Design the fixed axle on which a lettuce carousel turns at 5 rpm, wet all day; one is made a year. Heights count from the top of the floor that holds it, which is 20 mm thick with a 15.875 mm hole: an R10 bearing (bore 15.875, 8.73 wide) starts at 2 mm and must float, an R8 (bore 12.7, 7.94 wide) starts at 40 mm and is clamped through a loose spacer that ends at 55.3 mm, and a 1/4-20 bolt with a washer closes each end. A 100 N push down on the carousel, 322 mm out, loads the two bearings with 0.86 kN each in opposite directions, and a chain pulls sideways with 540 N at 36 mm.

The worst bending is just above the floor: 32 N m from the bearing pair and 19 N m from the chain. On a 15.865 mm diameter that is a nominal 130 MPa, which stainless 303 carries, and it does not rust in the wet.

The lower end is 0.03 mm over the hole and is pressed in until a 19 mm collar meets the floor. The collar is 1.5 mm thick, which leaves the R10's inner ring 0.5 mm free. At 40 mm the axle steps down to 12.69 mm, and the R8 is clamped on that step. Both bearing seats are turned in one chucking, so they run true to each other.

Each end stops short of its washer, by 0.2 mm below and 0.5 mm above, so the bolts clamp the collar and the bearing instead of the axle's ends. Threads are 18 mm deep.

The part in FreeCAD (millimetres):

```python
"""Axle. z = 0 is its lower end, 19.8 below the top of the floor that holds it. The heights in the constants count from the ground, with the floor's top at 298."""

import FreeCAD as App
import Part
from FreeCAD import Vector

QUARTER_D, QUARTER_DRILL = 6.35, 5.1  # 1/4-20 UNC
LEAD_IN = 0.5  # chamfer of turned ends and seats
ROD_TAP_DEPTH, ROD_DRILL_DEPTH = 18, 23
UPPER_BEARING_BORE, UPPER_BEARING_Z = 12.7, 338
LOWER_BEARING_BORE = 15.875
AXLE_PLAY, AXLE_PRESS, AXLE_SHORT, AXLE_COLLAR = 0.01, 0.03, 0.2, (19, 1.5)
WELL_FLOOR_Z = 298
WELL_FLOOR_T = 20
DISC_TOP = 353
WELL_Z = WELL_FLOOR_Z - WELL_FLOOR_T
AXLE_Z = WELL_Z + AXLE_SHORT
AXLE_L, AXLE_PRESS_L, AXLE_STEP_Z = DISC_TOP - AXLE_SHORT - AXLE_Z, WELL_FLOOR_Z - AXLE_Z, UPPER_BEARING_Z - AXLE_Z
UP = Vector(0, 0, 1)
DOWN = Vector(0, 0, -1)

upper_r = (UPPER_BEARING_BORE - AXLE_PLAY) / 2
lower_r = (LOWER_BEARING_BORE - AXLE_PLAY) / 2
press_r = (LOWER_BEARING_BORE + AXLE_PRESS) / 2

press = Part.makeCylinder(press_r, AXLE_PRESS_L)  # pressed into the floor, down to the collar
collar = Part.makeCylinder(AXLE_COLLAR[0] / 2, AXLE_COLLAR[1], Vector(0, 0, AXLE_PRESS_L))
lower = Part.makeCylinder(lower_r, AXLE_STEP_Z - AXLE_PRESS_L, Vector(0, 0, AXLE_PRESS_L))
upper = Part.makeCylinder(upper_r, AXLE_L - AXLE_STEP_Z, Vector(0, 0, AXLE_STEP_Z))
axle = press.multiFuse([collar, lower, upper]).removeSplitter()

rims = [
    e
    for e in axle.Edges
    if isinstance(e.Curve, Part.Circle)
    and any(
        abs(e.Curve.Center.z - z) < 1e-4 and abs(e.Curve.Radius - r) < 1e-4
        for r, z in ((press_r, 0), (lower_r, AXLE_STEP_Z), (upper_r, AXLE_L))
    )
]
axle = axle.makeChamfer(LEAD_IN, rims)

for end, inward in ((Vector(0, 0, 0), UP), (Vector(0, 0, AXLE_L), DOWN)):  # for a bolt at each end
    axle = axle.cut(Part.makeCylinder(QUARTER_D / 2, ROD_TAP_DEPTH, end, inward))
    axle = axle.cut(Part.makeCylinder(QUARTER_DRILL / 2, ROD_DRILL_DEPTH, end, inward))

result = axle
Part.show(result)
```
